A 400 W servo drives a strain wave reducer in a robot's elbow. The part carries the motor and closes the front of the reducer's grease room.

Datum: the housing's outer face, on the reducer's axis.

- Housing: bore 67 mm, 11 mm deep, with the reducer's own spigot in its inner 3 mm. M5 threads at (±33, ±33).
- A wall rises 42 mm from the axis on one side.
- Motor: 60 mm square with its corners rounded to a 79.2 mm circle, 7 mm flange, pilot 50 mm, four holes for M5 on a 70 mm circle at 45°. Mass 1.7 kg. It has a shaft seal.
- Its shaft is 30 mm long and must enter the reducer's input hub by at least 12 mm. The hub starts 5 mm inside the datum face.
- The motor must run true to the reducer, and no grease may escape.
- Make 1,000 a year.

Motor and reducer must share one axis, so one plate centres both. A 66.98 mm spigot, 4 mm long, enters the housing, and a 50 mm bore takes the motor's pilot. Both are milled in S235.

The plate is 10 mm thick. The shaft then enters the hub by 30 − 10 − 5 = 15 mm. It is 80 mm square, which clears the wall by 2 mm. The corners are rounded about the four housing screws, whose heads stay clear of the motor's flange.

The motor's M5 threads lie across the spigot's edge, so through holes could leak grease. They are blind, 6.5 mm of thread in an 8 mm hole. Only 5 mm of each screw engages, which is why I use steel and not aluminium. The plate is tumbled and blackened. At assembly, liquid gasket on both faces seals it to the housing and to the motor, whose own seal closes the shaft.

CAD program (build123d, mm):

```python
"""Roll motor plate. z = 0 is the face under the motor, and +z points to the motor; the housing's outer face is at z = -10."""

import math
from collections import namedtuple
from build123d import *

X, Y, Z = Vector(1, 0, 0), Vector(0, 1, 0), Vector(0, 0, 1)
ORIGIN = Vector(0, 0, 0)


def tangents(circles, grow=0.0):
    """A closed outline, anticlockwise, as a belt round circles (u, v, r); r < 0 is a hollow. For each: centre, radius, where the belt arrives and leaves."""
    discs = [(Vector(u, v), r + grow) for u, v, r in circles]
    runs = []
    for (a, ra), (b, rb) in zip(discs, discs[1:] + discs[:1]):
        turn = math.atan2((b - a).Y, (b - a).X) - math.acos((ra - rb) / (b - a).length)
        out = Vector(math.cos(turn), math.sin(turn))
        runs.append((a + out * ra, b + out * rb))
    return [(centre, r, runs[k - 1][1], runs[k][0]) for k, (centre, r) in enumerate(discs)]


def outline(circles, grow=0.0):
    corners, edges = tangents(circles, grow), []
    for (centre, r, arrive, leave), following in zip(corners, corners[1:] + corners[:1]):
        edges += [Edge.make_tangent_arc(arrive, Z.cross(arrive - centre) * r, leave), Edge.make_line(leave, following[2])]
    return Wire(edges)


def oblong(u0, u1, v0, v1, r):
    return [(u0 + r, v0 + r, r), (u1 - r, v0 + r, r), (u1 - r, v1 - r, r), (u0 + r, v1 - r, r)]


def slab(plane, circles, h0, h1, grow=0.0):
    return Solid.extrude(Face(plane.offset(h0) * outline(circles, grow)), plane.z_dir * (h1 - h0))


def facing(at, axis):
    return Plane(Vector(at), x_dir=Y if abs(Vector(axis).X) > 0.9 else X, z_dir=axis)


def turned(at, axis, profile):
    """A profile of (radius, height) or (radius, height, corner radius) revolved about an axis."""
    face = Face(Wire.make_polygon([(p[0], 0, p[1]) for p in profile]))
    for r, h, corner in (p for p in profile if len(p) == 3):
        face = face.fillet_2d(corner, [face.vertices().sort_by_distance((r, 0, h))[0]])
    return facing(at, axis) * Solid.revolve(face, 360, Axis.Z)


def rod(at, axis, d, h0, h1, d1=None):
    return turned(at, axis, [(0, h0), (d / 2, h0), ((d1 or d) / 2, h1), (0, h1)])


def polar(centre, axis, radius, angle):
    plane = facing(centre, axis)
    return plane.origin + (plane.x_dir * math.cos(math.radians(angle)) + plane.y_dir * math.sin(math.radians(angle))) * radius


def circle(centre, axis, pcd, count, start=0.0):
    return [polar(centre, axis, pcd / 2, start + 360 * k / count) for k in range(count)]


def cut(*solids):
    add(list(solids), mode=Mode.SUBTRACT)


METRIC = {3: (0.5, 3.4, 5.5, 2.5), 4: (0.7, 4.5, 7, 3), 5: (0.8, 5.5, 8.5, 4), 6: (1, 6.6, 10, 5), 8: (1.25, 9, 13, 6), 10: (1.5, 11, 16, 8), 12: (1.75, 13.5, 18, 10), 14: (2, 15.5, 21, 12)}
POINT = math.tan(math.radians(20))  # of a 140 degree drill
Bolts = namedtuple("Bolts", "spots axis size length grip")  # spots on the tapped piece; grip is what the head clamps
Taps = namedtuple("Taps", "spots axis size pitch depth drilled")
Holes = namedtuple("Holes", "spots axis d depth")
Bore = namedtuple("Bore", "at axis d depth lead", defaults=[0.5])  # lead: its lead-in chamfer
Pocket = namedtuple("Pocket", "plane circles height")  # its floor is the plane


def taps(bolts, through=0):
    pitch = METRIC[bolts.size][0]
    depth = through + 2 * pitch if through else bolts.length - bolts.grip + 2 * pitch
    return Taps(bolts.spots, bolts.axis, bolts.size, pitch, depth, depth + 2 * pitch)


def heads(bolts):
    return [p + bolts.axis * bolts.grip for p in bolts.spots]


def clearance(bolts):
    return Holes(heads(bolts), bolts.axis, METRIC[bolts.size][1], bolts.grip)


def shapes(feature):
    if isinstance(feature, Taps):
        r, core = feature.size / 2, (feature.size - feature.pitch) / 2
        return [turned(p, feature.axis, [(0, 0), (r, 0), (r, -feature.depth), (core, -feature.depth), (core, -feature.drilled), (0, -feature.drilled - core * POINT)]) for p in feature.spots]
    if isinstance(feature, Holes):
        return [rod(p, feature.axis, feature.d, -feature.depth, 0) for p in feature.spots]
    if isinstance(feature, Pocket):
        return [slab(feature.plane, feature.circles, 0, feature.height)]
    r, lead = feature.d / 2, feature.lead
    return [turned(feature.at, feature.axis, [(0, -feature.depth), (r, -feature.depth), *([(r, -lead)] if lead else []), (r + lead, 0), (0, 0)])]


def machine(*features):
    cut(*(solid for feature in features for solid in shapes(feature)))


Motor = namedtuple("Motor", "square flange pilot pcd length brake cap shaft reach key rotor")
MOTOR_400W = Motor(60, 7, 50, 70, 104, 28, 26, 14, 30, 5, 30)
MOTOR_200W = Motor(60, 7, 50, 70, 80, 28, 24, 11, 30, 4, 30)
FIT = 0.02  # off a spigot that slides into an H7 seat
MOTOR60_BOLTS = Bolts(circle(ORIGIN, Z, MOTOR_200W.pcd, 4, 45), Z, 5, 12, MOTOR_200W.flange)
Wave = namedtuple("Wave", "cup flange_d flange pilot reach nose_d nose output_d centring spigot_d spigot hub_d hub end bore key tapped case output")
WAVE25 = Wave(63.5, 107, 10, 86, 36, 73, 5, 58, 20, 67, 3, 26, 21.6, 16, 14, 5, 12, Bolts(circle(Z * 10, Z, 96, 10, 18), -Z, 5, 20, 10), Bolts(circle(Z * -36, Z, 42, 8), -Z, 8, 25, 15))
ROLL_PLATE_W, ROLL_PLATE_T, ROLL_PLATE_SPIGOT = 80, 10, 4
ROLL_PLATE_OWN = Bolts([Vector(x, y, -ROLL_PLATE_T) for x in (-33, 33) for y in (-33, 33)], Z, 5, 20, ROLL_PLATE_T)
ROLL_PLATE = oblong(-ROLL_PLATE_W / 2, ROLL_PLATE_W / 2, -ROLL_PLATE_W / 2, ROLL_PLATE_W / 2, 7)
ROLL_PLATE_BACK, ROLL_PLATE_SPIGOT_D = -ROLL_PLATE_T - ROLL_PLATE_SPIGOT, WAVE25.spigot_d - FIT
ROLL_PLATE_BORE = Bore(ORIGIN, Z, MOTOR_400W.pilot, -ROLL_PLATE_BACK)
ROLL_PLATE_TAPS = taps(MOTOR60_BOLTS)._replace(depth=6.5, drilled=8)

r = ROLL_PLATE_SPIGOT_D / 2
with BuildPart() as plate:
    add(slab(Plane.XY, ROLL_PLATE, -ROLL_PLATE_T, 0))
    add(turned(ORIGIN, Z, [(0, ROLL_PLATE_BACK), (r - 0.5, ROLL_PLATE_BACK), (r, ROLL_PLATE_BACK + 0.5), (r, 0), (0, 0)]))
    machine(ROLL_PLATE_BORE, ROLL_PLATE_TAPS, clearance(ROLL_PLATE_OWN))

result = plate.part
```
